The leads of the instruments on the lander's frame enter the battery housing through its lid, which is this part. The lid also comes off for each new battery, often on a ship.

Measure from the centre of the outer face.

- Tube below: 220 mm outside, end bored 192 mm for 24 mm, then 190 mm. Eight M6 threads on a 103.5 mm radius, the first at 22.5°.
- Eight connectors, each with a locking sleeve 22 mm across that is turned by gloved fingers: leave 20 mm between sleeves.
- One relief valve, 22 mm across corners, for gas from the cells.
- All nine have 7/16-20 UNF stems, 12 mm long, with face seals. Wires pass through under the connectors.

Outside pressure is 61 MPa, and 76 MPa in test. One year in seawater. The product needs six a year.

Nine holes in a pressure lid make hole edges the weak point, so thickness comes first.

At 58 mm thick, resting on the tube's end at 103.5 mm radius, a plain plate would see 1.25 × 61 × (103.5/58)² = 243 MPa. A port's edge doubles that: I estimate 490 MPa, and 615 MPa in the test. Grade 5 titanium yields at 830 MPa and also stands the seawater bare.

Six a year are turned from bar. The flange is 36 mm thick. The spigot is 22 mm long, 191.9 mm in diameter, with two grooves that squeeze 3.5 mm O-rings by 20%.

The connectors stand on a 62 mm radius, 47 mm apart, which leaves 25 mm between sleeves. The valve fits inside their circle, 40 mm from the centre.

Two O-rings grip hard after a year. Two M6 threads run right through the flange, so long screws can push against the tube's end and lift the lid squarely.

The model, in CadQuery:

```python
"""Battery top cap."""

import math
import cadquery as cq

BATTERY = dict(d=220, seat=192, flange=36, bolt=6, bolts=8, bolt_r=103.5)
SPIGOT_L = 22
SPIGOT_PLAY = 0.1
LEAD_IN = 1
GROOVE_W = 4.8
GROOVE_DEPTH = 2.8
GROOVES = (4, 12)
PORT_D = 11.11
PORT_DRILL = 9.9
PORT_DEPTH = 16
BATTERY_VENT = (40, 0)
PORTS = 8
PORT_R = 62
CLEAR = {2: 2.4, 3: 3.4, 5: 5.5, 6: 6.6, 8: 9, 12: 13}


def polar(r, angle):
    return r * math.cos(math.radians(angle)), r * math.sin(math.radians(angle))


def circle_of(r, count, first=0):
    return [polar(r, first + 360 * k / count) for k in range(count)]


def cap_bolts(housing):
    return circle_of(housing["bolt_r"], housing["bolts"], 180 / housing["bolts"])


def cap_blank(housing):
    """Flange from z = 0, then the spigot with its two O-ring grooves."""
    r, flange = housing["d"] / 2, housing["flange"]
    spigot, groove, end = (housing["seat"] - SPIGOT_PLAY) / 2, housing["seat"] / 2 - GROOVE_DEPTH, flange + SPIGOT_L
    grooves = [corner for z in (flange + g for g in GROOVES) for corner in ((spigot, z), (groove, z), (groove, z + GROOVE_W), (spigot, z + GROOVE_W))]
    return (
        cq.Workplane("XZ")
        .polyline([(0, 0), (r - LEAD_IN, 0), (r, LEAD_IN), (r, flange), (spigot, flange), *grooves, (spigot, end - LEAD_IN), (spigot - LEAD_IN, end), (0, end)])
        .close()
        .revolve(360, (0, 0, 0), (0, 1, 0))
        .copyWorkplane(cq.Workplane("XY"))
        .pushPoints(cap_bolts(housing))
        .circle(CLEAR[housing["bolt"]] / 2)
        .cutBlind(flange)
    )


PORT_PLACES = circle_of(PORT_R, PORTS, 180 / PORTS)
JACKING_PLACES = circle_of(BATTERY["bolt_r"], 2)  # two fully threaded screws (ISO 4017 M6 x 60, tools) lift a cap off its O-rings

result = (
    cap_blank(BATTERY)
    .pushPoints([*PORT_PLACES, BATTERY_VENT])
    .circle(PORT_DRILL / 2)
    .cutBlind(BATTERY["flange"] + SPIGOT_L)
    .pushPoints([*PORT_PLACES, BATTERY_VENT])
    .circle(PORT_D / 2)
    .cutBlind(PORT_DEPTH)
    .pushPoints(JACKING_PLACES)
    .circle(BATTERY["bolt"] / 2)
    .cutBlind(BATTERY["flange"])
)
```
